A sliding steel bracket on a syringe pump is clamped by a cross shaft and would tip about it when the syringes pull, so a pin on each side of the aluminium syringe holder has to keep it level. The bracket's side tab is 3 mm thick, runs 0.15 mm off the holder's side face and slides 8 mm along a horizontal slot 4.3 mm wide; it loads the pin up or down with at most 160 N, and must neither be pinched by the pin nor spring off it sideways while the clamp is loose. Behind the face the holder is solid for 15 mm, but a recess has its roof 4.1 mm below the pin's axis; the pins go in from outside after the bracket, are wiped with 70% ethanol, and 3,000 are needed a year.

A small round part with three diameters is quickest to turn, and 303 stainless cuts freely and stands the ethanol.

The tab runs on a 4 mm shoulder, 0.3 mm smaller than its slot. The shoulder is 3.4 mm long and seats on the holder's face, so however hard the pin is pressed in, the 3 mm tab keeps 0.4 mm of play. The head is 8.5 mm across, which overlaps the slot by 2.1 mm on each side and holds the tab on; its top is a low dome.

The shank is 3.03 mm for a press fit in a 3 mm hole, over a length of 6 mm, with a 0.3 mm chamfer to start it. At this diameter 2.6 mm of aluminium remains above the recess. Bending is worst where the shank leaves the holder: 160 N × 1.65 mm / 2.73 mm³ = 97 MPa, which 303 carries easily.

The part in build123d (millimetres):

```python
"""Guide pin, drawn upright: z is its level axis and points outward, from 0 under the head; the holder's face is at z = -3.4."""

from build123d import *

BRACKET_T = 3
PIN_D = 3
PIN_PRESS = 0.03
PIN_SHOULDER = BRACKET_T + 0.4
PIN_GRIP = 6
PIN_HEAD = (8.5, 2.5)
DOME_RIM = 0.6


def turned(*outline):
    """A round piece about z, from the (diameter, z) corners of its section."""
    with BuildPart() as piece:
        with BuildSketch(Plane.XZ):
            Polygon(*[(d / 2, z) for d, z in outline], align=None)
        revolve(axis=Axis.Z)
    return piece.part


def dome(d, h):
    with BuildPart() as head:
        with BuildSketch(Plane.XZ):
            with BuildLine():
                Polyline((0, h), (0, 0), (d / 2, 0), (d / 2, DOME_RIM))
                TangentArc((0, h), (d / 2, DOME_RIM), tangent=(1, 0))
            make_face()
        revolve(axis=Axis.Z)
    return head.part


d, end = PIN_D + PIN_PRESS, -PIN_SHOULDER - PIN_GRIP
with BuildPart() as pin:
    add(dome(*PIN_HEAD))
    add(turned((0, 0), (4, 0), (4, -PIN_SHOULDER), (d, -PIN_SHOULDER), (d, end + 0.3), (d - 0.6, end), (0, end)))

result = pin.part
```
